Turned by a knob, this part moves a valve's stem up and down while staying at one height itself. From its lower face, guides lie 0.4 mm below; a thrust washer of 34 mm outside and 21.3 mm bore sits between 4 and 5 mm, under a roof with a 21.3 mm hole that ends at 9 mm; the knob grips from 12.7 mm up, on two flats, and is held by an M3 screw with a 2 mm point at 18.7 mm; and a clear cap's 1.7 mm foot must fit between its top and the knob's ceiling at 37.7 mm. The stem has a left-hand M12 x 1.5 thread and a 12 mm marker on its end that comes down to 28.4 mm. When the valve is open, the stem's collar stops against the lower face, and its plain 12 mm neck reaches 3 mm up inside. It works at 600 N and 1.6 N m, must survive 3 N m, runs without grease, and 5,000 are needed a year.

The thread turns dry under 600 N, so the sleeve is PEEK, which is strong and wears little. It is injection moulded on a left-hand core that unscrews, with a side core for the screw's dimple, which lies across the draw.

A 34 mm flange, 4 mm thick, passes the thrust to the washer: 600 N / 552 mm² = 1.1 MPa. The 21 mm journal runs in the roof's hole with 0.3 mm of play.

Above the journal, two flats 18 mm apart take the knob. They leave 2.8 to 3 mm of wall outside the 12 mm thread, except at the screw's dimple. The thread runs from 3.5 to 27.5 mm. Above it the bore opens to 13 mm, so the marker stops 0.9 mm short of the thread when the valve is shut.

The sleeve ends at 35.7 mm. That leaves 2 mm under the knob's ceiling for the cap's foot, with 0.3 mm of play. A flat-bottomed dimple, 1.2 mm deep, takes the screw's point, so the knob cannot be pulled off.

The model, in FreeCAD:

```python
"""Drive sleeve."""

import FreeCAD as App
import Part
from FreeCAD import Vector
from math import radians, tan

DRAFT = 0.7
PLAY = 0.3
BASE_H, BODY_H, BONNET_H = 11, 45, 24
COLLAR_H = 10
ROOF = 4
DRIVE_D = 12
SLEEVE_D, SLEEVE_AF, SLEEVE_BORE, SLEEVE_THREAD_FROM, SLEEVE_THREAD_TO = 21, 18, 13, 3.5, 27.5
FLANGE_D = 34
FLANGE_T = 4
THRUST_T = 1
SET_H = 9
DIMPLE_D = 3.3
DIMPLE_H = 1.2
KNOB_H = 30.5
KNOB_GAP = 0.7
KNOB_WALL = 2.5
HUB_FROM = 3
FOOT_H = 1.7
RIM_Z = BASE_H + BODY_H
COLLAR_TOP = RIM_Z + BONNET_H + COLLAR_H
SLEEVE_Z, KNOB_Z = COLLAR_TOP - ROOF - THRUST_T - FLANGE_T, COLLAR_TOP + KNOB_GAP
SLEEVE_L = KNOB_Z + KNOB_H - KNOB_WALL - PLAY - FOOT_H - SLEEVE_Z
SLEEVE_FLATS = KNOB_Z + HUB_FROM - SLEEVE_Z
SLOPE = tan(radians(DRAFT))
DIMPLE_Y, DIMPLE_Z = SLEEVE_AF / 2 - SLOPE * (SET_H - HUB_FROM), KNOB_Z + SET_H - SLEEVE_Z
SET_TIP = DIMPLE_Y - DIMPLE_H


def drafted(d, root, tip):
    """A pin that thins from root to tip by the draft."""
    length = abs(tip - root)
    way = Vector(0, 0, 1 if tip > root else -1)
    return Part.makeCone(d / 2, d / 2 - SLOPE * length, length, Vector(0, 0, root), way)


def two_flats(d, across, root, tip):
    """A drafted pin with two flats, which lean by the draft too."""
    y_root, y_tip = across / 2, across / 2 - SLOPE * (tip - root)
    section = Part.makePolygon([
        Vector(-d, -y_root, root),
        Vector(-d, y_root, root),
        Vector(-d, y_tip, tip),
        Vector(-d, -y_tip, tip),
        Vector(-d, -y_root, root),
    ])
    return drafted(d, root, tip).common(Part.Face(section).extrude(Vector(2 * d, 0, 0)))


def dimple(reach):
    """A flat-ended pin that enters the sleeve's rear flat and stands out by reach."""
    return Part.makeCylinder(DIMPLE_D / 2, DIMPLE_H + reach, Vector(0, SET_TIP, DIMPLE_Z), Vector(0, 1, 0))


sleeve = drafted(FLANGE_D, 0, FLANGE_T).multiFuse([
    drafted(SLEEVE_D, FLANGE_T, SLEEVE_FLATS),
    two_flats(SLEEVE_D - PLAY, SLEEVE_AF, SLEEVE_FLATS, SLEEVE_L),
]).removeSplitter()
sleeve = sleeve.cut(drafted(SLEEVE_BORE, 0, SLEEVE_THREAD_FROM))
sleeve = sleeve.cut(drafted(SLEEVE_BORE, SLEEVE_L, SLEEVE_THREAD_TO))
sleeve = sleeve.cut(Part.makeCylinder(DRIVE_D / 2, SLEEVE_L))
sleeve = sleeve.cut(dimple(DIMPLE_H))  # takes the set screw's point, so that the knob cannot be pulled off

result = sleeve.removeSplitter()
Part.show(result)
```
